A tabletop food machine needs its back closed over mains wiring, a 200 W power supply and motors. Datum: x from the centre line, z from the bench, y rearward from the steel flanges that the cover seats on.

- Meet the side panels' rear edges at y 0.3; their outline is 284 wide, from z 20 to 432.
- Tapped M4 holes lie behind the flanges at x ±101, z 115 and 360. Nothing may stand proud of the back there.
- Leave access to a mains switch, 64 × 34, centred at (82, 53), and to a 17 mm cord gland at (90, 83) that reaches y 20.5.
- Let warm air out: at least 4,000 mm² of openings, none wider than 5 mm.
- Stay within y 20.
- Do not feed a flame from an electrical fault.
- Wiped daily with a wet cloth; 1,200 a year.

The cover is a shallow tray, so at 1,200 a year one injection mould makes it with all its openings. Flame-retardant ABS V0 answers the wiring fault.

Walls are 3 mm and the back lies at y 14.5. The sides taper 1.5 degrees, and every feature runs front to back, so the mould needs no slides. The rim stops at y 0.5, 0.2 mm clear of the panels, so that four screw cups alone set the seat. Each cup reaches down to the flange and ends in a 3 mm floor, with the screw head sunk inside its 12 mm mouth.

Switch and gland share one opening, 72 × 61 mm at the rim, with a wall round it that screens the inside from the hand at the switch. Three fields of thirteen slots, each 36 × 4 mm, give about 5,450 mm²: two low down and one high up, so that warm air can rise through. The middle field is centred at z 120, so that its slots end 4 mm above the wall of the switch opening. At z 112 two of them, at x 50 and 60, would run 0.9 mm into the opening and notch its wall 3 mm deep.

The model, in build123d:

```python
"""Rear cover. x and z are the brief's; the flanges, y 0 in the brief, lie at y 269.5 here."""

import math
from collections import namedtuple
from functools import cache
from build123d import *

UP, DOWN, FRONT, REAR, RIGHT, LEFT = (0, 0, 1), (0, 0, -1), (0, -1, 0), (0, 1, 0), (1, 0, 0), (-1, 0, 0)
SIDES = (-1, 1)


def tan(degrees):
    return math.tan(math.radians(degrees))


def polar(radius, degrees, centre=(0, 0)):
    return centre[0] + radius * math.cos(math.radians(degrees)), centre[1] + radius * math.sin(math.radians(degrees))


WALL = 3
HALF = 142
FLOOR = 20
TOP = 432
PANEL_END = 270
BACK_Y = 284
BROW = (-15, 430)
CHIN = (-27, 345)
DISPLAY_Z = 381
DISPLAY_BODY = (92, 56, 30)
STATIONS = 12
BALL_R = 94
THICK = 3
THIN = 1.5
BASE_TOP = FLOOR + THICK
WALL_Y = 131
WALL_BACK = WALL_Y + THICK
FRAME_X = 114
FRAME_END = 268
FRAME_OUT = FRAME_X + THICK
FEET = [(s * 98, y) for y in (-70, 254) for s in SIDES]
COVER_PINS = [(s * x, y) for x, y in ((80, -112), (123, -60)) for s in SIDES]
CASE_BOSSES = [(s * 127, z) for z in (150, 215) for s in SIDES]
BEARING = (12, 28, 8, 17.1)
MODULE = 1
GEAR_W = 8
Z_PINION, Z_WHEEL, Z_FORM, Z_LOWER, Z_IDLER, Z_UPPER = 17, 72, 55, 30, 30, 40
FORM, LOWER = (MODULE * Z_FORM / 2, 176), (30.5, 226)
IDLER_X, UPPER_X = MODULE * Z_IDLER / 2, 43
IDLER = (IDLER_X, LOWER[1] + math.sqrt((MODULE * (Z_LOWER + Z_IDLER) / 2) ** 2 - (LOWER[0] - IDLER_X) ** 2))
UPPER = (UPPER_X, IDLER[1] + math.sqrt((MODULE * (Z_UPPER + Z_IDLER) / 2) ** 2 - (UPPER_X - IDLER_X) ** 2))
SHAFTS = [(s * x, z) for x, z in (FORM, LOWER, UPPER) for s in SIDES]
STAGE = MODULE * (Z_PINION + Z_WHEEL) / 2
STEPPERS = [(FORM[0] + STAGE, FORM[1]), (-LOWER[0] - STAGE, LOWER[1])]
NEMA23, NEMA17 = (56.4, 47.14, 38.1, 6.35), (42.3, 31, 22, 5)  # square, bolt square, pilot, shaft
FRONT_PLATE_T, REAR_PLATE_T, COLLAR_L, SLEEVE_L, STACK_PLAY = 15, 10, 4, 4, 0.3
BOX_Y = WALL_BACK + FRONT_PLATE_T
GEAR_Y = BOX_Y + COLLAR_L
WHEEL_Y = GEAR_Y + GEAR_W + SLEEVE_L
BOX_END = WHEEL_Y + GEAR_W + SLEEVE_L + STACK_PLAY
MOTOR_Y = BOX_END + REAR_PLATE_T
BOX_LOW = 128
SHROUD_T = 1
SPACERS, SPIGOT = [(-62, 137), (62, 137), (71, 240), (-12, 286)], (8, 4)
GUIDE_BOLTS = [(-68, FORM[1] + 14), (68, FORM[1]), (-68, 287), (68, 287)]
BOX_SCREWS = [(s * 69, z) for z in (146, 255) for s in SIDES]
PINION_HUB = 14
PINION_SCREW = 15
DISC_RISE = 10.9
FORK_R = 23.5
DISC_SEAT = THIN - 0.2
FORK_EARS = [(11.5, s * 9.7) for s in SIDES]
STIR_MODULE, STIR_W, Z_STIR, Z_STIR_IDLER = 1.5, 10, 28, 60
STIR_STAGE = STIR_MODULE * (Z_STIR + Z_STIR_IDLER) / 2
SLOPE, SPREAD = 29.5, 23 * 360 / (Z_STIR + Z_STIR_IDLER)
FRONT_STIR = (107, 356)
STIR_IDLER = polar(STIR_STAGE, SLOPE - 90 + SPREAD / 2, FRONT_STIR)
REAR_STIR = polar(STIR_STAGE, SLOPE + 90 - SPREAD / 2, STIR_IDLER)
STIR_MOTOR = polar(STIR_STAGE, -38, STIR_IDLER)
STIRRERS = [FRONT_STIR, REAR_STIR]
STIR_PLATE_T, BEARING_SEAT = 22, 2 * BEARING[2] + 0.1
STIR_PLATE_X = FRAME_X - STIR_PLATE_T
JOINT_X = FRAME_X - BEARING_SEAT
STIR_GEAR_X = JOINT_X + 2 * BEARING[2] + SLEEVE_L
CORE_ENDS = (-87.5, 55)
STOPPER_PILOT = 5
STOPPER_THREAD = 13
GEARMOTOR = (60, 70, 24, 125)  # square, bolt circle, pilot, length
HEATER_T = 2
HOPPER_MAGNET = (88, 254, 419)
BRIDGE_TOP = 55
HOUSING_PCD = 40
TABLE_MOTOR_Y = 74.6
SPINDLE_Z = BRIDGE_TOP + BEARING_SEAT
PULLEY_Z = BASE_TOP + DISC_RISE + THIN
PUMP = (176, 259)
PUMP_Y = 137
PUMP_LOW = 228
PUMP_TOP = 297
PUMP_TAB = (163, PUMP_TOP + 7)
HOSE_Y = 125
ROTOR_GROOVE = (3, 15)
PUMP_PCD = 28
BAR_Z = (211, 224)
RESERVOIR = (207, 187)
CRADLE_Z = (344, 376)
CRADLE_TAB = 10
LEVER = (68, 175)
LEVER_ARM_X = 101
NOZZLE_SEAT = polar(BALL_R + 7, 360 / STATIONS)
HOLDER_Y = (37.5, 76)
HOLDER_Z = 163
SUPPLY_AT, SUPPLY = (-111, 150), (159, 97, 30)
INLET = (82, 53)
INLET_EARS = 27.5
GLAND = (90, 83)
TRAY_TABS = (-90, 30)
BOARD_AT, BOARD = (-20, 200, 80), (170, 110, 1.6)
BOARD_HOLES = [(x, s * 50) for x in (-80, 0, 80) for s in SIDES]
EARTH_AT = (98, 175)
BARREL_D = 12
TABLE_EYE, COVER_SWITCH, LEVEL_EYE, HOPPER_SWITCH = (-100, 128), (-100, 165), (76, 309), (250, 408)


def across(y):
    """Sketch plane for (x, z) at y; it looks to the front."""
    return Plane.XZ.offset(-y)


def along(x):
    """Sketch plane for (y, z) at x; it looks to the right."""
    return Plane.YZ.offset(x)


def outline(plane, corners, inset=0):
    """A polygon through corners (u, v) or (u, v, radius)."""
    with BuildSketch(plane) as sketch:
        with BuildLine():
            Polyline(*[c[:2] for c in corners], close=True)
        make_face()
        for c in corners:
            if len(c) > 2 and c[2]:
                fillet(sketch.vertices().sort_by_distance((c[0], c[1], 0))[0], c[2])
        if inset:
            offset(amount=-inset, kind=Kind.INTERSECTION)
    return sketch.sketch


def oblong(u0, u1, v0, v1, r=0):
    return [(u0, v0, r), (u1, v0, r), (u1, v1, r), (u0, v1, r)]


def rounds(plane, centres, d, depth, mode=Mode.ADD, draft=0):
    """Round bosses or holes from the plane; with draft they narrow away from it."""
    with Locations(*[plane.location * Pos(*c) * Rot(180 * (depth < 0), 0, 0) for c in centres]):
        if draft:
            Cone(d / 2, d / 2 - abs(depth) * tan(draft), abs(depth), align=STANDING, mode=mode)
        else:
            Cylinder(d / 2, abs(depth), align=STANDING, mode=mode)


def tapered(plane, sections, mode=Mode.ADD):
    """A ruled loft through (distance from the plane, corners)."""
    loft([outline(plane.offset(h), corners) for h, corners in sections], ruled=True, mode=mode)


STANDING = (Align.CENTER, Align.CENTER, Align.MIN)
CUT = Mode.SUBTRACT


def seat(point, out):
    """The place of a part whose Z axis points along out."""
    return Plane(point, z_dir=out).location


def on_y(centre, y, turn=0):
    return Plane((centre[0], y, centre[1]), x_dir=RIGHT, z_dir=REAR).location * Rot(0, 0, turn)


def on_left(centre, x, turn=0):
    return Plane((-x, *centre), x_dir=UP, z_dir=LEFT).location * Rot(0, 0, turn)


def spot(place, *point):
    return tuple((place * Pos(*point)).position)


def way(place, *direction):
    return tuple((place * Pos(*direction)).position - place.position)


def square(centre, side):
    return [(centre[0] + i * side / 2, centre[1] + j * side / 2) for i in SIDES for j in SIDES]


FACE_LEAN = math.degrees(math.atan2(BROW[0] - CHIN[0], BROW[1] - CHIN[1]))
FACE = Plane((0, CHIN[0] + (DISPLAY_Z - CHIN[1]) * tan(FACE_LEAN), DISPLAY_Z), x_dir=RIGHT, z_dir=(0, -1, tan(FACE_LEAN)))
FORKS = {
    "table": Pos(0, 0, BASE_TOP) * Rot(0, 0, 90) * Pos(FORK_R, 0),
    "forming": on_y(SHAFTS[0], MOTOR_Y, 180) * Pos(FORK_R, 0),
    "stirrer": on_left(FRONT_STIR, FRAME_OUT, 180) * Pos(FORK_R, 0),
    "lever": along(LEVER_ARM_X).location * Pos(LEVER[0] + 17, LEVER[1] + 4),
}
Screws = namedtuple("Screws", "size out points through grip into thread blind", defaults=(None, 0, False))
Tap = namedtuple("Tap", "point out d length blind pitch")
SIZES = {"M3x6": (3, 6), "M4x8": (4, 8), "M4x16": (4, 16), "3.5x16": (3.5, 16)}
PITCH, CLEAR = {3: 0.5, 4: 0.7, 6: 1, 8: 1.25, 12: 1, 16: 1}, {3: 3.4, 3.5: 4.5, 4: 4.5}
SCREWS = {
    "wall": Screws("M4x8", UP, [(x, 116, BASE_TOP + THICK) for x in (-110, -40, 40, 110)], ["Roller wall"], THICK, "Base plate", THICK),
    "cover pins": Screws("M4x8", DOWN, [(*p, FLOOR) for p in COVER_PINS], ["Base plate"], THICK),
    "spacers front": Screws("M4x16", FRONT, [(x, WALL_BACK + 5, z) for x, z in SPACERS], ["Front bearing plate"], 10),
    "spacers rear": Screws("M4x16", REAR, [(x, MOTOR_Y, z) for x, z in SPACERS], ["Rear bearing plate"], 10),
    "steppers": Screws("M4x16", REAR, [(x, MOTOR_Y + 5, z) for m in STEPPERS for x, z in square(m, NEMA23[1])], [], 5, "Rear bearing plate", REAR_PLATE_T),
    "forming disc": Screws("M4x8", REAR, [(SHAFTS[0][0], MOTOR_Y + DISC_RISE + 2 * THIN, SHAFTS[0][1])], [], 2 * THIN),
    "gearbox": Screws("M4x16", FRONT, [(x, WALL_Y, z) for x, z in BOX_SCREWS], ["Roller wall"], THICK, "Front bearing plate", FRONT_PLATE_T),
    "shroud": Screws("M4x8", DOWN, [(s * 35, BOX_Y - FRONT_PLATE_T / 2, BOX_LOW - SHROUD_T) for s in SIDES], ["Gear shroud"], SHROUD_T, "Front bearing plate", 9, True),
    "gearmotor": Screws("M4x16", LEFT, [(-STIR_PLATE_X - 8, *polar(GEARMOTOR[1] / 2, a, STIR_MOTOR)) for a in range(45, 360, 90)], ["Stirrer plate"], 8),
    "stirrer plate": Screws("M4x16", LEFT, [(-FRAME_OUT, *p) for p in ((128, 385), (245, 405), (245, 352))], ["Left frame"], THICK, "Stirrer plate", 15, True),
    "stirrer gears": Screws("M4x8", LEFT, [(-STIR_GEAR_X - STIR_W - THIN * (1 + (p in STIRRERS)), *p) for p in (*STIRRERS, STIR_MOTOR)], [], THIN),
    "bridge": Screws("M4x8", UP, [(s * 57, y, BASE_TOP + THICK) for s in SIDES for y in (-20, 90)], ["Table bridge"], THICK, "Base plate", THICK),
    "housing": Screws("M4x16", UP, [(*polar(HOUSING_PCD / 2, a), BRIDGE_TOP + 13) for a in (0, 120, 240)], [], 13, "Table bridge", THICK),
    "table disc": Screws("M4x8", DOWN, [(0, 0, PULLEY_Z - 2 * THIN)], [], 2 * THIN),
    "table motor": Screws("M3x6", DOWN, [(*p, BRIDGE_TOP - THICK) for p in square((0, TABLE_MOTOR_Y), NEMA17[1])], [], THICK),
    "supply": Screws("M3x6", DOWN, [(SUPPLY_AT[0] + x, SUPPLY_AT[1] + SUPPLY[1] / 2, FLOOR) for x in (24, 102)], ["Base plate"], THICK),
    "inlet": Screws("M3x6", REAR, [(INLET[0] + s * INLET_EARS, FRAME_END + 3, INLET[1]) for s in SIDES], [], 3, "Base plate", THICK),
    "earth": Screws("M4x8", UP, [(*EARTH_AT, BASE_TOP + 1.6)], [], 1.6, "Base plate", THICK),
    "tray": Screws("M3x6", REAR, [(x, FRAME_END + THIN, 63) for x in TRAY_TABS], ["Electrical tray"], THIN, "Base plate", THICK),
    "board": Screws("M3x6", UP, [(BOARD_AT[0] + x, BOARD_AT[1] + y, BOARD_AT[2] + BOARD[2]) for x, y in BOARD_HOLES], [], BOARD[2]),
    "panel clamp": Screws("M3x6", tuple(-FACE.z_dir), [spot(FACE.location, s * 30, 0, -DISPLAY_BODY[2] - THIN) for s in SIDES], [], THIN),
    "case": Screws("3.5x16", REAR, [(x, WALL_BACK + THICK, z) for x, z in CASE_BOSSES], ["Left frame", "Right frame", "Roller wall"], 2 * THICK),
    "nozzle bracket": Screws("M4x8", FRONT, [(85.5, WALL_Y - THICK, z) for z in (169, 187)], ["Nozzle bracket"], THICK, "Roller wall", THICK),
    "nozzle holder": Screws("M4x8", RIGHT, [(LEVER_ARM_X, y, HOLDER_Z) for y in (62, 71)], ["Nozzle bracket"], THICK, "Nozzle holder", 6.5, True),
    "hopper magnet": Screws("3.5x16", DOWN, [HOPPER_MAGNET], [], 3),
    "pump head": Screws("M4x16", REAR, [(PUMP[0] + s * x, PUMP_Y + THIN, z) for x, z in ((26.5, 284), (14, sum(BAR_Z) / 2)) for s in SIDES], ["Pump chassis"], THIN),
    "pump motor": Screws("M3x6", FRONT, [(x, PUMP_Y, z) for x, z in [polar(PUMP_PCD / 2, a, PUMP) for a in range(45, 360, 90)]], ["Pump chassis"], THIN),
    "pump chassis": Screws("M4x8", RIGHT, [(HALF + THIN, *p) for p in (PUMP_TAB, (224, 287), (224, 240))], ["Pump chassis"], THIN),
    "pump cover": Screws("M4x8", DOWN, [(156, y, PUMP_LOW) for y in (160, 215)], ["Pump cover"], THIN),
    "cradle": Screws("M4x8", RIGHT, [(HALF + THIN, RESERVOIR[1] + s * 19, z + k * CRADLE_TAB) for k, z in zip(SIDES, CRADLE_Z) for s in SIDES], ["Cradle"], THIN),
}
for name, piece, thread in (("table", "Base plate", THICK), ("forming", "Rear bearing plate", REAR_PLATE_T), ("stirrer", "Left frame", THICK), ("lever", "Nozzle bracket", THICK)):
    SCREWS[name + " sensor"] = Screws("M3x6", way(FORKS[name], *UP), [spot(FORKS[name], *p, 3) for p in FORK_EARS], [], 3, piece, thread)
for s, hand in zip(SIDES, ("Left", "Right")):
    frame, panel = hand + " frame", hand + " panel"
    SCREWS[frame + " foot"] = Screws("M4x8", DOWN, [(s * 127, y, FLOOR) for y in (155, 240)], ["Base plate"], THICK, frame, THICK)
    SCREWS[frame + " front"] = Screws("M4x8", FRONT, [(s * 127, WALL_Y, z) for z in (60, 185, 280)], ["Roller wall"], THICK, frame, THICK)
    SCREWS[hand + " heater"] = Screws("M4x8", REAR, [(s * 101, FRAME_END + HEATER_T, 412)], ["Heater plate"], HEATER_T, frame, THICK)
    SCREWS[panel + " front"] = Screws("M4x8", (s, 0, 0), [(s * HALF, 145, z) for z in (36, 153)], [panel], THIN, "Roller wall", THICK)
    SCREWS[panel + " foot"] = Screws("M4x8", (s, 0, 0), [(s * HALF, 244, 45)], [panel], THIN, "Base plate", THICK)
    SCREWS[hand + " rear"] = Screws("M4x8", REAR, [(s * 101, FRAME_END + THIN + WALL, z) for z in (115, 360)], ["Rear cover", panel], THIN + WALL, frame, THICK)


def tap(point, out, d, length, blind=False):
    return Tap(tuple(point), out, d, length, blind, PITCH[d])


INDEX_END = MOTOR_Y + DISC_RISE - BOX_Y
JOINT_END = STIR_GEAR_X + STIR_W - JOINT_X
SPINDLE_END = PULLEY_Z - SPINDLE_Z
TAPS = {
    "Base plate": [tap((*p, FLOOR), DOWN, 6, THICK) for p in FEET],
    "Roller wall": [tap((x, WALL_Y, z), FRONT, BARREL_D, THICK) for x, z in (TABLE_EYE, COVER_SWITCH)],
    "Left frame": [tap((-FRAME_OUT, *LEVEL_EYE), LEFT, BARREL_D, THICK)],
    "Right frame": [tap((FRAME_OUT, *p), RIGHT, BARREL_D, THICK) for p in (LEVEL_EYE, HOPPER_SWITCH)],
    "Front bearing plate": [tap((x, BOX_Y, z), REAR, 6, FRONT_PLATE_T) for x, z in GUIDE_BOLTS],
    "Gearbox spacer": [tap((0, 0, -SPIGOT[1] + 0.5), DOWN, 4, 11, True), tap((0, 0, BOX_END - BOX_Y + SPIGOT[1] - 0.5), UP, 4, 11, True)],
    "Index shaft": [tap((0, 0, INDEX_END + DISC_SEAT), UP, 4, 8, True)],
    "Stirrer joint": [tap((0, 0, JOINT_END + DISC_SEAT), UP, 4, 8, True)],
    "Table shaft": [tap((0, 0, SPINDLE_END - DISC_SEAT), DOWN, 4, 8, True)],
    "Stirrer core": [tap((CORE_ENDS[1] - STOPPER_PILOT - 1, 0, 0), RIGHT, 8, STOPPER_THREAD + 1, True)],
    "Cover pin": [tap((0, 0, 0), DOWN, 4, 8, True)],
    "Nozzle holder": [tap((NOZZLE_SEAT[0], HOLDER_Y[0], HOLDER_Z), FRONT, 4, 9)],
    "Motor pinion": [tap((PINION_HUB / 2, 0, PINION_SCREW), RIGHT, 4, 5)],
    "Pump rotor": [tap((-8, 0, sum(ROTOR_GROOVE) / 2), LEFT, 4, 5)],
    "Hose guide": [tap((p[0] - PUMP[0], p[2] - PUMP[1], 0), DOWN, 4, 16, True) for p in SCREWS["pump head"].points[:2]],
    "Pump bar": [tap((p[0] - PUMP[0], p[2] - PUMP[1], 0), DOWN, 4, 16, True) for p in SCREWS["pump head"].points[2:]] + [tap((0, BAR_Z[1] - PUMP[1], PUMP_Y - HOSE_Y), REAR, 6, BAR_Z[1] - BAR_Z[0])],
}
for row in SCREWS.values():
    if row.into:
        TAPS.setdefault(row.into, []).extend(tap(Vector(p) - Vector(row.out) * row.grip, row.out, SIZES[row.size][0], row.thread, row.blind) for p in row.points)


def screw_holes(piece):
    """Clearance holes and tapped holes of a piece."""
    for row in SCREWS.values():
        if piece in row.through:
            with Locations(*[seat(p, -Vector(row.out)) for p in row.points]):
                Cylinder(CLEAR[SIZES[row.size][0]] / 2, row.grip, align=STANDING, mode=CUT)
    for hole in TAPS.get(piece, []):
        mouth = Plane(hole.point, z_dir=hole.out)
        rounds(mouth, [(0, 0)], hole.d, -hole.length, CUT)
        if hole.blind:
            rounds(mouth, [(0, 0)], hole.d - hole.pitch, -hole.length - 3 * hole.pitch, CUT)


@cache
def rear_body(inset):
    cups = [(p[0], p[2]) for hand in ("Left", "Right") for p in SCREWS[hand + " rear"].points]
    with BuildPart() as body:
        extrude(outline(across(PANEL_END), oblong(inset - HALF, HALF - inset, FLOOR + inset, TOP - inset, 7 - inset)), BACK_Y - PANEL_END - inset, dir=REAR, taper=1.5)
        fillet(body.edges().group_by(Axis.Y)[-1], 4.5 - inset)
        w, low, high = 36 + inset, INLET[1] - 20 - inset, GLAND[1] + 11 + inset  # a well round the switch and the gland
        tapered(across(BACK_Y + 1), [(deep, oblong(INLET[0] - w - g, INLET[0] + w + g, low - g, high + g, 4 + inset)) for deep, g in ((0, 1), (BACK_Y - PANEL_END + 2, 0))], CUT)
        if inset:
            rounds(across(BACK_Y), cups, 17, BACK_Y - FRAME_END - THIN, CUT, draft=2)
        else:
            rounds(across(BACK_Y), cups, 17, BACK_Y - FRAME_END - THIN, draft=2)
            rounds(across(BACK_Y), cups, 12, BACK_Y - FRAME_END - THIN - WALL, CUT, draft=2)
    return body.part


with BuildPart() as cover:
    add(rear_body(0))
    add(rear_body(WALL), mode=CUT)
    with BuildSketch(across(BACK_Y)):
        with Locations((-30, 48), (0, 120), (0, 300)):  # the middle field clears the well's wall
            with GridLocations(10, 1, 13, 1):
                SlotOverall(36, 4, rotation=90)
    extrude(amount=WALL, mode=CUT)
    screw_holes("Rear cover")

result = cover.part
```
